Design the outer skin of a floating bumper round the nose of an indoor transport robot, 200 a year. It is carried by a 10 mm ABS plate with a round front edge of 224 mm radius, whose underside is 74 mm above the floor; heights here are from the floor, and plan positions from that edge's centre. Two upright ABS braces, 10 mm thick, stand on the plate 45 degrees to either side of straight ahead. They pass behind the scanner's view and meet the skin's inside again from 132 to 222 mm up. Two level ABS ribs, 4 mm thick with their undersides at 128 and 222 mm, follow the skin's inside for 80 degrees each way. A laser scanner 155 mm ahead of the centre looks out level at 120 mm and should see at least 100 degrees to each side. The robot's nose shell ends 229 mm up, and the skin moves under it by 15 mm. The robot may be 520 mm wide in all, and needs at least 20 mm of floor clearance. People will kick the skin with up to 400 N, and a push from the front or either side must reach the carrier.

One skin with a slot keeps the bumper in a single piece, so any touch moves the same body. It is 4 mm ABS, laser cut flat and bent hot to a single radius, which needs a simple form and no mould. ABS also cements to the carrier.

The arc of 228 mm outside radius covers 82.5 degrees each way and makes it 452 mm wide. It runs from 28 to 226 mm above the floor, 3 mm under the shell.

The scanner's slot is 16 mm high about the 120 mm beam and runs 69.5 degrees each way. Seen from the scanner, 155 mm ahead of the centre, its ends lie about 109 degrees to the side. The last 13 degrees at each end stay whole, so about 52 mm of sheet joins the upper band to the lower. That alone is too weak for a kick: as an arch held at its ends, the upper band would take at least 0.115 x 400 N x 0.226 m = 10.4 N m, or 40 MPa in its section of 98 x 4 mm, which is about where ABS yields. So the braces and ribs are cemented to the band, and take a push on it to the carrier. All corners, the slot's too, are rounded to 6 mm so that a kick does not start a crack.

CAD program (CadQuery, mm):

```python
"""Bumper. The origin is the arc's centre, level with the skin's lower edge, 28 mm above the floor. The nose points to -X, and Z is up."""

import math

import cadquery as cq

SKIRT_Z = 28
BUMPER_R = 228
BUMPER_T = 4
BUMPER_TOP = 226
BUMPER_ARC = 82.5
SCAN_Z, SCAN_SLOT_H, SCAN_SLOT_ARC, BUMPER_CORNER = 120, 16, 69.5, 6
LEDGE_R = 190


def sector(inner, outer, half_angle, z=0, facing=0):
    """Part of a ring, level at z, about the direction 'facing'."""
    angles = [math.radians(facing + k * half_angle) for k in (-1, 0, 1)]
    i0, i1, i2 = [(inner * math.cos(a), inner * math.sin(a)) for a in angles]
    o0, o1, o2 = [(outer * math.cos(a), outer * math.sin(a)) for a in angles]
    return (
        cq.Workplane("XY", origin=(0, 0, z))
        .moveTo(*i0)
        .threePointArc(i1, i2)
        .lineTo(*o2)
        .threePointArc(o1, o0)
        .close()
    )


skin = sector(BUMPER_R - BUMPER_T, BUMPER_R, BUMPER_ARC, 0, 180).extrude(BUMPER_TOP - SKIRT_Z)
scan_slot = sector(
    LEDGE_R, BUMPER_R + 1, SCAN_SLOT_ARC, SCAN_Z - SKIRT_Z - SCAN_SLOT_H / 2, 180
).extrude(SCAN_SLOT_H)

bumper = (
    skin.cut(scan_slot)
    .edges()
    .filter(lambda e: e.geomType() == "LINE" and e.Length() < 2 * BUMPER_T)
    .fillet(BUMPER_CORNER)
)

result = bumper
```
